An audio board sits on the outside of an upper-arm cuff and needs a protective cover that opens for repair.

Datum: the board's seat on the cuff, with x round the arm, y up the arm from the cuff's lower edge, z outward. The module is 37 mm wide, centred on x = 0, from y = 25 to 61 mm. Its tallest part is a headphone jack, 10.4 mm high, whose mouth is at y = 63 mm and must stay reachable. Plugs enter from the elbow end below y = 14 mm. Their sockets are 7 mm high, and reach from x = −20 to 20 mm and up to y = 22.4 mm.

The cuff is free for a permanent fixing along x = 27, z = −8 mm, between y = 24 and 53 mm; its surface slopes 41° there. The closing point is at x = −33, y = 41 mm, on a surface that slopes 45° the other way. The cover's inside lies at z = −9 mm there. It only has to resist knocks and catching yarn. We build ten a year.

The cover must bend each time it opens, so leather does the hinge's work: 1.5 mm thick, laser-cut and folded over a form.

Its top lies flat at 10.6 mm, just over the jack. On the fixed side it drops steeply, at 70°, and turns out onto the cuff, where a seam of five stitches holds it. On the other side it falls in one gentle 10 mm bend to a single snap.

The flat outline is about 94 × 39 mm. The upper edge ends at y = 60 mm, 3 mm short of the jack's mouth, so a headphone plug goes in with the flap shut. The lower edge stays above y = 21 mm and leaves the plugs free. On the snap side, where the leather drops below the sockets' tops, it runs at y = 23 mm, just behind them. Beyond the snap's centre there are 9.5 mm of leather, enough for its 12 mm cap and a fingertip's hold. There is also one 2.5 mm hole in the top.

The part in build123d (millimetres):

```python
"""Audio flap. z = 0 is the inside of its flat top, 10.6 mm above the board's seat; x and y are measured as on the seat."""

from collections import namedtuple
from math import atan2, ceil, copysign, cos, degrees, hypot, radians, sin, tan, tau
from build123d import *

SKIN = 1.5
PUNCH = 3
PRICK = 1.2  # thread holes are cut, and wider than an awl's
STITCH = 3.5
SINGLE = (1, 0)
HEM = (5, 6.2)
SNAP_DEEP = 3
SNAP_FLANGE = 0.6
SNAP_GAP = SNAP_DEEP + SNAP_FLANGE  # between two layers that are snapped shut
CUFF_FOOT, CUFF_LEAN, CUFF_FACE = (-234, -15, 285), (115, 80), -27
CUFF_RADIUS = 42
CUFF_LONG = 96
CUFF_LAP = -5
CUFF_LANDS = [(-135, CUFF_LAP, 8), (-79, 0, 7), (-34, -1.5, 12), (7, 0, 3), (34, 0, 5), (62, 0, 3), (100, -1.5, 4), (135, -4, 4), (175, -5.5, 22), (225, CUFF_LAP + SKIN + SNAP_GAP, 8)]  # angle, lift, flat
FLAP_OUTLINE = [(-51, 24, 9), (-22, 23, 20), (43, 21, 2.5), (43, 55.5, 2), (5, 60, 80), (-26, 60, 20), (-51, 51, 9)]
FLAP_HIGH, FLAP_HALF, FLAP_SNAP, FLAP_SEAM, FLAP_HOLE = 10.6, 19, 41, (-1.5, 38.5), (8, 34)
FLAP_HOLE_D = 2.5
UP = Vector(0, 0, 1)
Roll = namedtuple("Roll", "start way angle radius inner k length")


class Form:
    """How a flat piece of leather lies when it is worn: flat lands (planes of the flesh side, z toward the grain, x along the piece) joined by rolls.
    A radius is to the flesh side, and negative where the grain side is hollow. The base land is the XY plane of the pattern."""

    def __init__(self, lands, radii, thick, base=0):
        self.lands, self.radii, self.thick, self.base = lands, radii, thick, base
        self.place = Location(lands[base])
        frames, rolls = [lands[0]], []
        for here, there, radius in zip(lands, lands[1:], radii):
            side = 1 if radius > 0 else -1
            axis = here.z_dir.cross(there.z_dir)
            folded_back = axis.length < 1e-6  # such a fold starts at the land's origin
            axis = here.y_dir if folded_back else axis.normalized()
            axis *= side if axis.cross(here.z_dir).dot(here.x_dir) > 0 else -side
            way = axis.cross(here.z_dir) * side
            angle = atan2(here.z_dir.cross(there.z_dir).dot(axis), here.z_dir.dot(there.z_dir)) % tau
            centre = here.origin - here.z_dir * radius
            if not folded_back:
                centre += way * (((there.origin - centre).dot(there.z_dir) - radius) / way.dot(there.z_dir))
            inner = radius if radius > 0 else -radius - thick
            k = 0.38 if inner <= thick else 0.43 if inner <= 3 * thick else 0.5
            length = angle * (inner + k * thick)
            rolls.append((centre + here.z_dir * radius, way, angle, radius, inner, k, length))
            hinge, last = Axis((0, 0, 0), axis), frames[-1]
            origin = centre + (last.origin - way * length - centre).rotate(hinge, degrees(angle))
            frames.append(Plane(origin, last.x_dir.rotate(hinge, degrees(angle)), there.z_dir))
        shift = Location(frames[base]).inverse() * self.place
        self.frames = [Plane(Location(frame) * shift) for frame in frames]
        self.rolls = [Roll(f.to_local_coords(start), f.to_local_coords(f.origin + way), *rest) for f, (start, way, *rest) in zip(self.frames, rolls)]

    def layer(self, first, last, lift):
        """Lands and radii of a layer that lies this far above the flesh side, from one land to another."""
        return [land.offset(lift) for land in self.lands[first:last + 1]], [radius + lift for radius in self.radii[first:last]]

    def at(self, x, y, lift=0):
        """The place of the pattern's point x, y, this far above the flesh side."""
        point = Vector(x, y)
        for frame, roll in zip(self.frames, self.rolls):
            run = (point - roll.start).dot(roll.way)
            if run < roll.length:
                run = max(run, 0)
                turn = copysign(degrees(roll.angle) * run / roll.length, roll.radius)
                hub = Location(point - roll.way * run - UP * roll.radius, UP.cross(roll.way), turn)
                return Location(frame) * hub * Pos(0, 0, roll.radius + lift)
        return Location(self.frames[-1]) * Pos(x, y, lift)

    def under(self, place):
        """The pattern's x, y that lies under or over a place."""
        found = []
        for frame, roll in zip(self.frames, [*self.rolls, None]):
            p = frame.to_local_coords(place.position)
            found.append((p.X, p.Y))
            if roll:
                run = (p - roll.start).dot(roll.way)
                turned = atan2(run, (p.Z + roll.radius) * copysign(1, roll.radius)) % tau
                p += roll.way * (turned / roll.angle * roll.length - run)
                found.append((p.X, p.Y))
        miss = lambda seen: 100 * hypot(seen.origin.X, seen.origin.Y) + abs(seen.origin.Z) + 20 * (1 - abs(seen.z_dir.Z))
        return min(found, key=lambda xy: miss(Plane(self.at(*xy).inverse() * place)))

    def curled(self, face, roll):
        """The solid of a part of the pattern that lies in one roll, in the frame of the land before it."""
        runs = [(Vector(v) - roll.start).dot(roll.way) for v in face.vertices()]
        middle, rate = (min(runs) + max(runs)) / 2, roll.angle / roll.length
        along, normal = UP.cross(roll.way), UP * copysign(1, roll.radius)
        out = roll.way * sin(rate * middle) + normal * cos(rate * middle)
        onward = roll.way * cos(rate * middle) - normal * sin(rate * middle)
        centre = roll.start - UP * roll.radius

        def cast(reach):
            def seen(p):
                p -= roll.start
                return centre + along * p.dot(along) + (out + onward * tan(rate * (p.dot(roll.way) - middle))) * reach

            steps, edges = [k / 10 for k in range(11)], []
            for e in face.outer_wire().order_edges():
                square = e.geom_type == GeomType.LINE and min(abs((e % 0).dot(along)), abs((e % 0).dot(roll.way))) < 1e-7
                edges.append(Edge.make_line(seen(e @ 0), seen(e @ 1)) if square else Edge.make_spline([seen(e @ s) for s in steps], parameters=steps))
            return Wire(edges)

        hub = Plane(centre + along * ((face.center() - roll.start).dot(along) - 300), -out, along)
        tube = Solid.make_cylinder(roll.inner + self.thick, 600, hub) - Solid.make_cylinder(roll.inner, 600, hub)
        return tube & Solid.make_loft([cast(0.6 * roll.inner), cast(roll.inner + self.thick + 1)], ruled=True)

    def rolled(self, pattern):
        """The pattern as a solid on this form, about the base land. Round holes are punched square to the leather."""
        face = pattern.faces()[0]
        holes = [w.edge() for w in face.inner_wires() if len(w.edges()) == 1]
        rest, parts = [Face(face.outer_wire(), [w for w in face.inner_wires() if len(w.edges()) > 1])], []

        def cut_off(roll, run):
            plane = Plane(roll.start + roll.way * run, z_dir=roll.way)
            faces = [f for whole in rest for f in Compound(whole.split(plane, Keep.ALL)).faces()]
            rest[:] = [f for f in faces if plane.to_local_coords(f.center()).Z > 0]
            return [f for f in faces if plane.to_local_coords(f.center()).Z <= 0]

        for frame, roll in zip(self.frames, self.rolls):
            parts += [Location(frame) * Solid.extrude(f, UP * self.thick) for f in cut_off(roll, 0)]
            steps = ceil(degrees(roll.angle) / 100)
            for k in range(steps):
                parts += [Location(frame) * self.curled(f, roll) for f in cut_off(roll, roll.length * (k + 1) / steps)]
        parts += [Location(self.frames[-1]) * Solid.extrude(f, UP * self.thick) for f in rest]
        whole = parts[0].fuse(*parts[1:], glue=True, tol=1e-4) if parts[1:] else parts[0]
        punches = [Solid.make_cylinder(e.radius, self.thick + 2, Plane(self.at(e.arc_center.X, e.arc_center.Y, -1))) for e in holes]
        return (whole.cut(*punches) if punches else whole).transform_shape(Plane(self.place).forward_transform)


def facing(bearing, rise=0):
    """A direction: bearing from the wearer's front toward her left, rise above the horizontal."""
    b, r = radians(bearing), radians(rise)
    return Vector(sin(b) * cos(r), -cos(b) * cos(r), sin(r))


def oval_land(limb, angle, ends, length, lift):
    """The land that touches an oval cone round the limb's z axis and faces this angle. ends: half depth and half width at z = 0 and at length."""
    c, s = cos(radians(angle)), sin(radians(angle))
    near, far = (Vector(a * a * c, b * b * s) / hypot(a * c, b * s) for a, b in ends)
    across = Vector(-s, c)
    normal = across.cross(far + UP * length - near).normalized()
    return Plane(Location(limb) * Location(Plane(near, across, normal))).offset(lift)


def ramps(land, high, half, slope):
    """The two ramps and the top of a pocket that stands this high over a land."""
    side = lambda way: Plane(Location(land) * Pos(way * half, 0, high) * Rot(0, way * slope, 0))
    return [side(-1), land.offset(high), side(1)]


CUFF_UP = facing(*CUFF_LEAN)
CUFF_AXIS = Plane(CUFF_FOOT, CUFF_UP.cross(facing(CUFF_FACE)).cross(CUFF_UP), CUFF_UP)
cuff_lands = [oval_land(CUFF_AXIS, angle, [(CUFF_RADIUS, CUFF_RADIUS)] * 2, CUFF_LONG, lift) for angle, lift, _ in CUFF_LANDS]
CUFF_GRAIN = [land.offset(SKIN) for land in cuff_lands]
FLAP = Form([CUFF_GRAIN[1].offset(SNAP_GAP), *ramps(CUFF_GRAIN[2], FLAP_HIGH, FLAP_HALF, 70)[1:], CUFF_GRAIN[3]], [10, 5, -3], SKIN, base=1)


def spread(count, pitch):
    return [(k - (count - 1) / 2) * pitch for k in range(count)]


FLAP_SHUT = [Location(FLAP.lands[0]) * Pos(0, FLAP_SNAP, SKIN)]
FLAP_SEWN = Location(CUFF_GRAIN[3]) * Pos(*FLAP_SEAM, SKIN) * Rot(0, 0, 90)


def pricks(stitches, seam=SINGLE, long=STITCH):
    """The holes at both ends of single stitches, or of each stitch of seams."""
    return [place * Pos(x + end, 0) for place in stitches for x in spread(*seam) for end in spread(2, long)]


def outline(corners):
    """A face from corners x, y and radius."""
    with BuildSketch() as shape:
        with BuildLine():
            FilletPolyline(*[corner[:2] for corner in corners], radius=[corner[2] for corner in corners], close=True)
        make_face()
    return shape.sketch


def pattern(form, corners, holes=(), windows=()):
    """A flat pattern: its outline, less windows and holes. holes: pairs of a diameter and places on the form."""
    with BuildSketch() as flat:
        add(outline(corners))
        for window in windows:
            add(outline(window), mode=Mode.SUBTRACT)
        for diameter, places in holes:
            with Locations(*[form.under(place) for place in places]):
                Circle(diameter / 2, mode=Mode.SUBTRACT)
    return flat.sketch


def audio_flap_pattern():
    return pattern(FLAP, FLAP_OUTLINE, [(PUNCH, FLAP_SHUT), (FLAP_HOLE_D, [FLAP.at(*FLAP_HOLE)]), (PRICK, pricks([FLAP_SEWN], HEM))])


form = FLAP
flat = audio_flap_pattern()

with BuildPart() as piece:
    add(form.rolled(flat))

result = piece.part
```
